Small air pistons with rack teeth need a guide ring near each end, to keep steel off the aluminium bore while the pinion pushes the piston sideways. The ring sits in a groove of 4.35 mm diameter and 1.1 mm width, between lands of 5.7 mm that it must pass when fitted, and runs in a 6 mm bore at up to 27 mm/s in a thin film of grease. A stop blow presses it to the wall with up to 45 N, on the side away from the pinion. The temperature is 0 to 60 °C, no hard particles may be shed, and the yearly need is 6,000.

With 6,000 a year and a shape this simple, injection moulding in acetal suits: it slides well on a greased bore and is soft enough to spare the anodised wall.

The outside is 5.94 mm, so the ring has 0.03 mm of radial play in the bore yet stands 0.12 mm beyond the piston's lands. Its bore equals the groove at 4.35 mm, which makes the wall about 0.8 mm. A width of 0.95 mm leaves 0.15 mm of end play.

A 1 mm split lets the ring spring open over the land. The split is fitted towards the pinion, so the loaded side is unbroken; there 45 N on 0.95 × 5.94 mm is 8 MPa. The gate sits on an end face opposite the split, away from the running surface.

The part in build123d (millimetres):

```python
"""Wear ring. Split on +X, so that it springs over the piston's land."""

from build123d import *

WEAR_GROOVE_D = 4.35
WEAR_D, WEAR_W, WEAR_SPLIT = 5.94, 0.95, 1

with BuildPart() as ring:
    with BuildSketch():
        Circle(WEAR_D / 2)
        Circle(WEAR_GROOVE_D / 2, mode=Mode.SUBTRACT)
        Rectangle(WEAR_D, WEAR_SPLIT, align=(Align.MIN, Align.CENTER), mode=Mode.SUBTRACT)
    extrude(amount=WEAR_W / 2, both=True)

result = ring.part
```
